Between the floor of a wall cabinet and the steel plate that carries its cable glands, something must keep out dust and splashes to IP54 at up to 40 °C. Measured from the common centre, the floor's opening is 320 x 119 and the plate below it 346 x 160 with corners of 6 radius; six screws pass at 0 and 164 to each side, 71 in front and behind, each inside a loose steel ring 10 across that stops the plate 2.5 mm from the floor. The cables can draw the plate down a few tenths of a millimetre between screws, fitting is done from below, and 2,000 cabinets a year take one each.

The seal has to fill a 2.5 mm gap that opens a little between the screws. Closed-cell foam follows such a gap under light pressure and doesn't soak up water. I take it 4 mm thick, so the rings leave it squeezed by (4 - 2.5) / 4 = 37.5%. A 3 mm sheet would start at only 17%, with little to spare where the plate bends.

It is one closed frame, cut with a steel-rule die, so there is no joint to leak. The outline is the plate's. The window, 319 x 113, lies just inside the floor's opening, so the whole land of the floor is covered.

Six 10 mm holes hold the rings in place while the plate is offered up from below. At least 9.5 mm of foam remains between each hole and the window, so water in a screw's hole still meets a seal on its way to the window.

The part in OpenSCAD (millimetres):

```openscad
// Gland gasket. Closed-cell foam; its holes hold the stop rings.

$fn = 96;

OPENING_R = 6;
GLAND_PLATE = [346, 160];
GLAND_SCREWS = [164, 142];
GLAND_GASKET = 4;
GLAND_WINDOW = [319, 113];
GLAND_STOP = [10, 5.3];
GLAND_SPOTS = [for (j = [1, -1], i = [-1, 0, 1]) [i * GLAND_SCREWS[0], j * GLAND_SCREWS[1] / 2]];

module rounded_rectangle(size, r) {
    offset(r = r)
        square([size[0] - 2 * r, size[1] - 2 * r], center = true);
}

module gasket() {
    linear_extrude(height = GLAND_GASKET)
        difference() {
            rounded_rectangle(GLAND_PLATE, OPENING_R);
            rounded_rectangle(GLAND_WINDOW, OPENING_R);
            for (spot = GLAND_SPOTS)
                translate(spot)
                    circle(d = GLAND_STOP[0]);
        }
}

gasket();
```
